A piston in a small air gripper is held on its hollow stem by a nut, which takes the whole closing pull of 1,069 N at 8 bar, released again at every opening stroke. The stem has an M15 x 1 thread that ends 4 mm above the nut's seat. The seat is the floor of a round recess, 28.5 across, in the piston; 4.2 mm above it a flat cover meets the piston at the end of each closing stroke, and the nut must never touch that. It can be reached only from above, and is tightened to 5 N m with a face spanner that has 2.5 mm pins. The maker needs 600 a year.

With no room beside it for a socket, this has to be a flat round nut driven from its face. It is turned and tapped from 11SMnPb30 bar, drilled in a jig and blackened. Tightening to 5 N m on a 15 mm thread clamps with about 5,000 / (0.2 x 15) = 1,670 N, more than the 1,069 N pull, so the joint does not open as the load comes and goes. Free-cutting steel is strong enough for that: if only half the nut's height carried, its thread would be sheared at 1,670 / (3.14 x 15 x 2) = 18 MPa, and it stands over 200.

Tightening alone would not keep the nut in place, though. Every stroke ends in a knock, and a fifth of a turn back would lift the nut by the 0.2 mm that keeps it off the cover. Both threads are therefore degreased, and the nut is tightened with a medium-strength threadlocker, which must cure before the gripper gets air. The face spanner can still undo it when the seals are changed.

The height of 4 mm uses the whole thread, nearly four turns, and stays 0.2 below the cover. The 28 mm diameter fills the recess with 0.25 a side and spreads the clamping over the seat. It also leaves metal on both sides of four 2.7 mm spanner holes at radius 10.75. Four holes rather than two give the spanner a fresh position every quarter turn.

CAD program (CadQuery, mm):

```python
"""Ring nut."""

import cadquery as cq

EDGE = 0.2  # broken outer edges
STEM_THREAD = 15
NUT_D, NUT_H = 28, 4  # sunk in the piston; tightened to 5 N m with medium-strength threadlocker
NUT_KEY_R, KEY_HOLE_D = 10.75, 2.7  # for a face spanner with 2.5 pins

nut = (
    cq.Workplane("XY")
    .circle(NUT_D / 2)
    .extrude(NUT_H)
    .edges("%CIRCLE")
    .chamfer(EDGE)
)
nut = nut.cut(cq.Workplane("XY").circle(STEM_THREAD / 2).extrude(NUT_H))
nut = nut.cut(
    cq.Workplane("XY")
    .polarArray(NUT_KEY_R, 0, 360, 4)  # for a face spanner
    .circle(KEY_HOLE_D / 2)
    .extrude(NUT_H)
)

result = nut
```
